As a hoist's drum turns, its 5 mm wire rope walks along it. Two bought rollers catch the rope where it leaves the housing. Your part carries them.

Datum: the rope's first position, x = 0; x runs along the drum.
- The rope hangs between x = 0 and x = −27 mm, each end set by a roller. The rollers' axes lie across x, at +10 and −37 mm.
- Each roller is 17 mm across, 15 mm at the root of its groove, and 8 mm wide, with an inner ring 9.75 mm wide, on a 5 × 24 mm pin.
- The part drops into a round-ended pocket, 78.2 × 26.2 mm, centred at x = −13.5 mm. The roller axes are 10 mm above its floor, which is 5 mm thick and has a round-ended opening for the rope, 56 × 20 mm, in its middle.
- An M6 set screw holds it from the −y side at x = 0, level with the roller axes.
- The rope comes off the drum 197 mm above the roller axes, over the pocket's middle line, y = 0. The hoist hangs on a push trolley and is drawn along by its load of up to 80 kg, across x too.

A roller takes up to 95 N. A taut rope must not rub on this part; a slack one may. Workshop dust and some rope grease reach it. Plan for 200 a year.

The rollers do the hard work, so the body only has to hold their pins and be kind to a slack rope. Acetal suits both: it slides well, ignores grease and machines cleanly. Outline and slot are milled from a block in one setting, then the piece is turned over, its feet are milled, and it is drilled for the pins. The feet's ends are round, so an end mill starts each hole there.

The body is 78 × 26 mm and 20 mm high, an easy fit in its pocket. Four feet reach 7 mm lower, through the rope's opening in the pocket's floor; they fill 55 × 19 mm of its 56 × 20 mm. One slot, 68 × 10 mm, takes both rollers. It leaves 0.12 mm beside each inner ring and 2 mm beyond each roller. The walls are 8 mm thick and hold 7 mm of each pin end, so 95 N presses on the reamed holes with 95 / (2 × 5 × 7) = 1.4 N/mm².

The feet's lower edges beside the rope are rounded to 2 mm, so that a slack rope swinging out meets no corner. A flat-bottomed dimple, 3.5 mm deep, takes the set screw and leaves 4.5 mm of wall.

With the slot alone, a taut rope would rub when the load is pulled across x. The slot leaves 2.5 mm on each side of the rope, and its walls end 207 mm below the drum, so a lean of 0.7° would be enough; with 80 kg on the hook, that is a side pull of 80 × 9.81 × 2.5 / 207 = 9.5 N. So the feet carry two turned steel rollers, 6 mm across and 38 mm long, centred at x = −13.5 mm with their axes along x at y = ±6 mm, 3.5 mm below the pocket's floor. They leave the rope 0.5 mm of play on each side and keep it 2 mm off the slot's walls. Below them, a rope that leans by up to 15° along x, across it or both still clears the feet.

Each of these rollers turns, greased, on a 3 × 47 mm steel pin pressed into two feet; the edge of the floor's opening keeps the pin from working out. I allow 95 N here too, which is a lean of 6.9° with 80 kg. With the rope at x = 0, the nearer foot takes 78 N of it. That presses on the 4.25 mm of pin in the foot with 78 / (3 × 4.25) = 6.1 N/mm², and bends the foot's root, whose section modulus is 9.5 mm³, with 78 × 3.5 / 9.5 = 29 N/mm², under half of acetal's yield strength of about 65 N/mm².

CAD program (build123d, mm):

```python
"""Exit bush. x is the brief's, y = 0 is the slot's middle, z points up and the pocket's floor is at z = -45."""

import math
from dataclasses import dataclass
from build123d import *

PITCH = {3: 0.5, 4: 0.7, 5: 0.8, 6: 1.0, 8: 1.25, 10: 1.5, 12: 1.75, 16: 2.0}


def sin(a):
    return math.sin(math.radians(a))


def cos(a):
    return math.cos(math.radians(a))


def tan(a):
    return math.tan(math.radians(a))


def polar(r, a):
    return r * cos(a), r * sin(a)


def facing(at, out):
    """A place whose z points along out."""
    return Plane(Vector(at), z_dir=out).location


@dataclass
class Holes:
    """Like holes: their mouths and the way out of them. kind: drill, flat, ream or tap. sink: (diameter, depth) of a counterbore."""

    mouths: list
    out: tuple
    d: float
    depth: float
    kind: str = "drill"
    through: bool = False
    sink: tuple = None
    fine: float = None

    @property
    def pitch(self):
        return self.fine or PITCH[self.d]

    @property
    def core(self):
        """Diameter and depth of the drill that goes before a tap or reamer."""
        if self.kind == "tap":
            return round(self.d - self.pitch + 0.001, 1), self.depth + (0 if self.through else 3 * self.pitch)
        return round(self.d) - 0.2, self.depth + (0 if self.through else 1)

    def places(self, lift=0):
        return [facing(Vector(p) + Vector(self.out) * lift, self.out) for p in self.mouths]


def radial(r, angle, z, *sizes, **more):
    return Holes([(*polar(r, angle), z)], (*polar(1, angle), 0), *sizes, **more)


def drill(*patterns):
    """Cuts the holes in the piece that is being built; blind ones end in the drill's point, unless their kind is flat."""
    tools = []
    for h in patterns:
        mouth = [(h.sink[0] / 2, 1), (h.sink[0] / 2, -h.sink[1]), (h.d / 2, -h.sink[1])] if h.sink else [(h.d / 2, 1)]
        side = [(0, 1), *mouth, (h.d / 2, -h.depth)]
        if h.kind in ("tap", "ream") and not h.through:
            side += [(h.core[0] / 2, -h.depth), (h.core[0] / 2, -h.core[1])]
        r, z = side[-1]
        side.append((0, z if h.through or h.kind == "flat" else z - r * tan(20)))
        tool = Solid.revolve(Face(Wire.make_polygon([(r, 0, z) for r, z in side])), 360, Axis.Z)
        tools += [tool.moved(place) for place in h.places()]
    if tools:
        add(tools, mode=Mode.SUBTRACT)


ROPE_D = 5
EXIT_WALK = 27
EXIT_Z = (-45, -25)
EXIT_BUSH = (78, 26)
EXIT_SLOT = (68, 10, 3)
EXIT_FLARE = 2
ROPE_ROLLER = (5, 17, 8)
ROPE_ROLLER_ROOT = 15
ROPE_ROLLER_X, ROPE_ROLLER_Z = [s * (ROPE_ROLLER_ROOT + ROPE_D + EXIT_WALK) / 2 - EXIT_WALK / 2 for s in (1, -1)], sum(EXIT_Z) / 2
EXIT_PINS = Holes([(x, -EXIT_BUSH[1] / 2, ROPE_ROLLER_Z) for x in ROPE_ROLLER_X], (0, -1, 0), ROPE_ROLLER[0], EXIT_BUSH[1], "ream", True)
BUSH_DIMPLE = radial(EXIT_BUSH[1] / 2, -90, ROPE_ROLLER_Z, 6.1, 3.5, "flat")
# Two steel rollers along x keep a taut rope off the slot's walls. Their feet pass the 56 x 20 opening in the pocket's floor
CROSS_ROLLER, CROSS_PLAY = (3, 6, 38), 0.5  # pin, outside and length; play beside the rope, over the roller and at its ends
EXIT_FEET, FEET_GAP = (55, 19, 7), 7  # length, width and height over all four; the rope's way between them
CROSS_Y, CROSS_Z = (ROPE_D + CROSS_ROLLER[1]) / 2 + CROSS_PLAY, EXIT_Z[0] - CROSS_ROLLER[1] / 2 - CROSS_PLAY
CROSS_PINS = Holes([((EXIT_FEET[0] - EXIT_WALK) / 2, s * CROSS_Y, CROSS_Z) for s in (1, -1)], (1, 0, 0), CROSS_ROLLER[0], EXIT_FEET[0], "ream", True)


def exit_oval(size, z, play=0):
    with BuildSketch(Plane((-EXIT_WALK / 2, 0, z))) as oval:
        SlotOverall(*(side + play for side in size))
    return oval.sketch


def exit_slot():
    with BuildSketch(Plane((-EXIT_WALK / 2, 0, EXIT_Z[0]))) as slot:
        RectangleRounded(*EXIT_SLOT)
    return slot.sketch


def exit_feet():
    """The four feet: an oval less the cross rollers' room and the rope's way."""
    with BuildSketch(Plane((-EXIT_WALK / 2, 0, EXIT_Z[0] - EXIT_FEET[2]))) as feet:
        SlotOverall(*EXIT_FEET[:2])
        Rectangle(CROSS_ROLLER[2] + CROSS_PLAY, EXIT_BUSH[1], mode=Mode.SUBTRACT)
        Rectangle(EXIT_BUSH[0], FEET_GAP, mode=Mode.SUBTRACT)
    return feet.sketch


low, high = EXIT_Z
with BuildPart() as part:
    extrude(exit_oval(EXIT_BUSH, low), high - low)
    extrude(exit_slot(), high - low, mode=Mode.SUBTRACT)
    extrude(exit_feet(), EXIT_FEET[2], dir=(0, 0, 1))
    fillet(part.edges().filter_by(Axis.X).group_by(Axis.Z)[0], EXIT_FLARE)
    drill(BUSH_DIMPLE, EXIT_PINS, CROSS_PINS)

result = part.part
```
